Design the top plate of a 175 x 250 bench case. Datum: its centre, x right, y away from the operator. The working line is x = -31.5.

Two 8 x 16 posts (16 along y, corners rounded 2 mm) rise through it on that line; their centres travel from y = ±54 to ±79. Carriages run 0.5 mm above it.

A die riser above and a bed below clamp it, and pass 39 N along y between them. From (-31.5, 0), M3 screws pass at (-6.5, -8.5) and (6.5, 8.5), 3 mm dowels at (-6.5, 8.5) and (6.5, -8.5), and a 4.8 mm plug with its lead at (0, -3.5). The dowels align riser to bed; the deck must not disturb that.

Air bushes at (-8, ±76) and (-72, 0): flange 9.8 x 1.5, to lie flush, body 8 with flats 7 apart in x. Stop brackets: M2.5 screws at x = -31.5 ±21.75, y = ±116.8; a carriage drawn back pushes its bracket outward with 46 N. Walls have M2 threads at (±48.3, ±122.5) and (±85, ±46).

60 a year.

The 39 N passes between riser and bed by their clamping and dowels, and there the deck is only squeezed. A stop bracket's 46 N does run through the deck to the bed, and the same clamping holds it: two M3 screws at 1 kN each, with 0.15 friction on one face, hold 300 N. A 4 mm aluminium plate is enough: under the M2 heads, sunk 2.1 mm, there is still 1.9 mm. I mill it from plate and anodise it.

Each post gets a slot 10 x 43, its 25 mm of travel plus 1 mm all round. The dowel holes are 3.1 mm, deliberately loose, so that the dowels align riser and bed and not the deck. The lead's hole is 7 mm, which passes its plug ready made.

The air bushes sit in double-D holes, 8.2 round and 7.15 across the flats, so they cannot turn when a fitting is tightened from above. A recess 10.4 wide and 1.5 deep brings their flanges flush.

Four M2.5 threads take stop brackets at both ends. Two M4 threads at (2.5, ±115.5) are spare. The top edge has a 1.2 mm chamfer.

The model, in OpenSCAD:

```openscad
// Deck.

$fn = 96;

CLEAR_2 = 2.4;
CLEAR_3 = 3.4;
CASE_W = 175;
CASE_L = 250;
PLATE_T = 4;
WALL_T = 5;
WALL_X = (CASE_W - WALL_T) / 2;
WALL_Y = (CASE_L - WALL_T) / 2;
DECK_CHAMFER = 1.2;
END_SCREW_X = 48.3;
SIDE_SCREW_Y = 46;
CASE_SCREWS = [
    for (p = [[END_SCREW_X, WALL_Y], [WALL_X, SIDE_SCREW_Y]], s = [-1, 1], t = [-1, 1])
        [s * p.x, t * p.y]
];
HEAD_BORE = 4.2;
HEAD_DEEP = 2.1;
SPARE_HOLES = [for (t = [-1, 1]) [2.5, t * 115.5]];  // M4, unused
LINE_X = -31.5;
STROKE = 25;
INSERTED = -54;  // y of the near post's centre at the inner end of its travel
TRAVEL_MID = INSERTED - STROKE / 2;
POST_W = 8;
POST_L = 16;
// under the carriage
SLOT_W = POST_W + 2;
SLOT_L = POST_L + STROKE + 2;
SLOT_R = 3;
STOP_Y = -124.8;
STOP_SCREWS = [for (s = [-1, 1]) [s * 21.75, 8]];
RISER_SCREWS = [[-6.5, -8.5], [6.5, 8.5]];
DOWELS = [[-6.5, 8.5], [6.5, -8.5]];
DOWEL_D = 3;
LEAD_HOLE = 7;
LEAD_Y = -3.5;
DECK_PORTS = [[-8, -76], [-8, 76], [-72, 0]];  // near gripper, far gripper (plugged), cooling
BUSH_FLANGE_T = 1.5;
BUSH_SEAT = 10.4;
BUSH_D = 8;
BUSH_FLATS = 7;
BUSH_PLAY = 0.15;
BUSH_HOLE = BUSH_D + 0.2;
eps = 0.01;

function on_line(spots) = [for (p = spots) [LINE_X + p.x, p.y]];

SLOTS = on_line([[0, TRAVEL_MID], [0, -TRAVEL_MID]]);
STOP_HOLES = on_line([for (t = [1, -1], p = STOP_SCREWS) [p.x, t * (STOP_Y + p.y)]]);

module at(spots) {
    for (p = spots)
        translate(p) children();
}

// down from the top face; right through without a depth
module drill(spots, d, depth = PLATE_T + eps) {
    at(spots)
        translate([0, 0, PLATE_T - depth])
            cylinder(d = d, h = depth + eps);
}

module counterbore(spots, d, bore, deep) {
    drill(spots, d);
    drill(spots, bore, deep);
}

module plate() {
    hull() {
        translate([-CASE_W / 2, -CASE_L / 2, 0])
            cube([CASE_W, CASE_L, PLATE_T - DECK_CHAMFER]);
        translate([DECK_CHAMFER - CASE_W / 2, DECK_CHAMFER - CASE_L / 2, 0])
            cube([CASE_W - 2 * DECK_CHAMFER, CASE_L - 2 * DECK_CHAMFER, PLATE_T]);
    }
}

module port() {
    intersection() {
        circle(d = BUSH_HOLE);
        square([BUSH_FLATS + BUSH_PLAY, BUSH_HOLE], center = true);
    }
}

module slot() {
    offset(r = SLOT_R)
        square([SLOT_W - 2 * SLOT_R, SLOT_L - 2 * SLOT_R], center = true);
}

difference() {
    plate();
    translate([0, 0, -eps])
        linear_extrude(PLATE_T + 2 * eps) {
            at(DECK_PORTS) port();
            at(SLOTS) slot();
        }
    counterbore(CASE_SCREWS, CLEAR_2, HEAD_BORE, HEAD_DEEP);
    drill(STOP_HOLES, 2.5);
    drill(SPARE_HOLES, 4);
    drill(DECK_PORTS, BUSH_SEAT, BUSH_FLANGE_T);
    drill(on_line(RISER_SCREWS), CLEAR_3);
    drill(on_line(DOWELS), DOWEL_D + 0.1);
    drill([[LINE_X, LEAD_Y]], LEAD_HOLE);
}
```
